A scissor lift for stacks of board must not hang on its oil pressure when it is down. Two short supports take the rear of the lowered platform.

- Datum: the concrete floor. The platform's rear beam, an 80 mm square tube, comes to rest with its underside at 115 mm.
- The supports stand behind a steel bar, 60 mm high, at the back of the lift's base. The beam's near side is 5 mm forward of the bar's rear face, and its far side 75 mm behind it.
- They stand 1400 mm apart.
- A 3000 kg stack, the platform and the arms' share weigh about 32 kN. The scissor keeps the platform level, so without oil pressure its arms pass the front's load on to the rear, and the supports carry the whole 32 kN. On an uneven floor one support may take it all.
- 300 a year; dusty, dry hall.

This is a short strut, so area matters and buckling doesn't. A piece of 50 x 50 x 3 square tube has about 540 mm² of steel. With the whole 32 kN on it, the stress is 59 MPa, which S235 carries easily.

The 50 mm width lets it stand against the base's rear bar and lie wholly under the beam. Three of its walls bear on the beam's flat lower face, with about 80 MPa if one post takes everything, and spread the load better than a narrow bar would. The fourth, at the bar, lies under the beam's rounded edge. The post's height is the resting height itself, 115 mm: 107 mm of tube, sawn square, on a foot of 8 mm. It is welded to the bar, which keeps it upright, and painted.

The foot is there for the floor. If one post takes everything, an open tube end presses on the floor with the same 59 MPa. Normally the two share the load, but that still leaves 30 MPa under each, and ordinary floor concrete has a strength of about 25 MPa. Since the post ends level with the base, a loose plate won't go under it, so the foot is part of its height. It is a steel plate of 60 x 60 x 8 mm, flush with the tube at the bar and welded to it along the other three sides. That brings the pressure down to 9 MPa with everything on one post.

The model, in build123d:

```python
"""Rest post."""

from collections import namedtuple
from build123d import *

Section = namedtuple("Section", "w h wall")
POST_TUBE = Section(80, 80, 4)
FRAME_TUBE = Section(50, 50, 3)
LIFT_LOW = 195
REST_FOOT = (60, 60, 8)  # the tube's open end would press too hard on the floor
CUT = Mode.SUBTRACT


def hollow(section):
    """A cold-formed hollow section, EN 10219."""
    with BuildSketch() as sketch:
        RectangleRounded(section.w, section.h, 2 * section.wall)
        RectangleRounded(section.w - 2 * section.wall, section.h - 2 * section.wall, section.wall, mode=CUT)
    return sketch.sketch


with BuildPart() as piece:
    with Locations((-FRAME_TUBE.w / 2, 0, 0)):  # flush with the tube at the bar, which is on -X
        Box(*REST_FOOT, align=(Align.MIN, Align.CENTER, Align.MIN))
    # top of the lowered platform, less its rear beam, which lies on the post, and less the foot
    extrude(Pos(0, 0, REST_FOOT[2]) * hollow(FRAME_TUBE), LIFT_LOW - POST_TUBE.h - REST_FOOT[2])

result = piece.part
```
